The two side plates of a welding positioner are 20 mm thick and lean forward to hold the tilting cradle's bearings. Their free front edges must not bow sideways. Design the piece that stiffens such an edge from inside; one shape should serve both plates, 300 a year.

With x forward from the tilt axis and z from the floor, the edge runs from the rail's top at (-188, 95) up to (-188, 312), then to (57, 543). There it meets the underside of a bearing pad that slopes at 45°. The rail is 60 mm wide, centred under the plate, and its corners are rounded to 10 mm. A shelf between the plates has its front edge at x = -267.

A toothed sector turns 32 mm inside the near plate's inner face. Its teeth load the near bearing with 20 x 943/1,010 = 19 kN, forward and down at 45°. Weight adds about 8 kN.

Sideways stiffness grows with the cube of thickness, so a strip along the edge does more than a slightly thicker plate. I add 15 mm to the plate's 20. Over the strip's width that makes the edge (35/20)³ = 5.4 times as stiff.

The sector limits the thickness: 15 mm leaves 17 mm of air beside it. On the rail, the strip ends 5 mm inside the tube's side. Its last 5 mm stand over the tube's rounded corner, where the weld must fill a gap of up to 1.3 mm.

The strip is 40 mm wide and follows the edge round the knee in one piece, so no joint falls at the bend. Its back edge stays 39 mm ahead of the shelf. The top is cut at 45° to meet the pad's underside.

It is laser-cut from S235, like the plates it is welded to. With no holes and no bends, the same piece fits either side.

CAD program (CadQuery, mm):

```python
"""Knee doubler. Thickens the side plate's front edge.

It lies flat: x is forward from the tilt axis, y the height above the floor,
and z = 0 the middle of its thickness.
"""

from math import cos, pi, radians, sin, tan
import cadquery as cq

AXIS_Z = 769  # height of the tilt axis, which lies at x = 0
TUBE_H = 80
FOOT_T = 15
RAIL_TOP = FOOT_T + TUBE_H
KNEE_X, KNEE_Z = -188, 312
STIFFENER_W, STIFFENER_H = 15, 40
SLOPE = 45  # of the bearing pads
PAD_TO = 203
PAD_T = 30
UCP216_H = 88.9
PAD_BOTTOM = -UCP216_H - PAD_T


def under_pad(inward):
    """x and height of the side plate's slope, so far up from its lower end."""
    u, v = PAD_TO - 3 - inward, PAD_BOTTOM
    a = radians(SLOPE)
    return u * cos(a) + v * sin(a), AXIS_Z - u * sin(a) + v * cos(a)


back = KNEE_X - STIFFENER_H
shape = [
    (back, RAIL_TOP),
    (KNEE_X, RAIL_TOP),
    (KNEE_X, KNEE_Z),
    under_pad(0),
    under_pad(STIFFENER_H),
    (back, KNEE_Z + STIFFENER_H * tan(pi / 8)),
]
doubler = cq.Workplane("XY").polyline(shape).close().extrude(STIFFENER_W / 2, both=True)

result = doubler
```
